Inside a rubber track, this disc runs in the lane between two rows of guide horns. Zero is the track's middle, and the disc is centred on it.

The axis is 74 above the track's running face. The horns' inner sides are about 13 from the middle at that face and 15 at their tips, 24 higher. Other discs stop the track after it has wandered 1.8 sideways; this one should stay out of that.

It mounts on a metal hub with a sleeve of 49.9 diameter and a flange of 79 diameter, 5 thick. A steel ring, also 79 × 5, closes the other side. Three M5 screws on a 64 circle join the two. Nothing of hub or ring should stand out beyond the disc's faces.

It may carry 1 kN in mud, water and grit. The yearly need is 600.

The axis height makes it 148 mm across. I make it 20 wide, so the horns pass about 3 mm away and the neighbouring discs catch the track first. The rims have 1 mm chamfers.

Cast nylon (PA6) runs quietly on rubber, doesn't rust and stands grit. It is turned from a sawn blank and then drilled, as 600 a year wouldn't pay for a mould. Its drawback is that it swells and creeps, so no thread or bearing is put in it.

Each face has a pocket 80 across and 5 deep, which sinks flange and ring flush and leaves a 10 mm web for them to clamp. The bore is 50, a close fit on the sleeve. The three screw holes are 6.6 for M5 screws: with 0.8 mm all round, a swollen disc comes to rest on its sleeve before it can lean on a screw.

The model, in CadQuery:

```python
"""Road guide disc. One face is at z = 0, so the track's middle is at z = 10."""

import cadquery as cq

ROAD_D = 148
LEAD = 0.5                                                  # lead-in chamfers
GUIDE_DISC_W = 20
RIM_CHAMFER = 1
CAP_D = 79
POCKET_D = CAP_D + 1
GUIDE_BORE = 50
GUIDE_FLANGE = 5
GUIDE_PCD = 64
GUIDE_HOLE_D = 6.6                          # a swollen disc comes to rest on its sleeve before it touches a screw


def blank_disc(d, width, bore, pocket):
    """The pocket for its hub's flange opens at z = 0."""
    return (
        cq.Workplane("XY")
        .circle(d / 2)
        .extrude(width)
        .edges("%CIRCLE")
        .chamfer(RIM_CHAMFER)
        .faces("<Z")
        .workplane()
        .cboreHole(bore, POCKET_D, pocket)
        .edges("%CIRCLE")
        .edges(cq.selectors.RadiusNthSelector(0))
        .edges("<Z")
        .chamfer(LEAD)
    )


d = ROAD_D

disc = (
    blank_disc(d, GUIDE_DISC_W, GUIDE_BORE, GUIDE_FLANGE)
    .cut(
        cq.Workplane("XY", origin=(0, 0, GUIDE_DISC_W))
        .circle(POCKET_D / 2)
        .extrude(-GUIDE_FLANGE)
    )
    .cut(
        cq.Workplane("XY")
        .polarArray(GUIDE_PCD / 2, 0, 360, 3)
        .circle(GUIDE_HOLE_D / 2)
        .extrude(GUIDE_DISC_W)
    )
)

result = disc
```
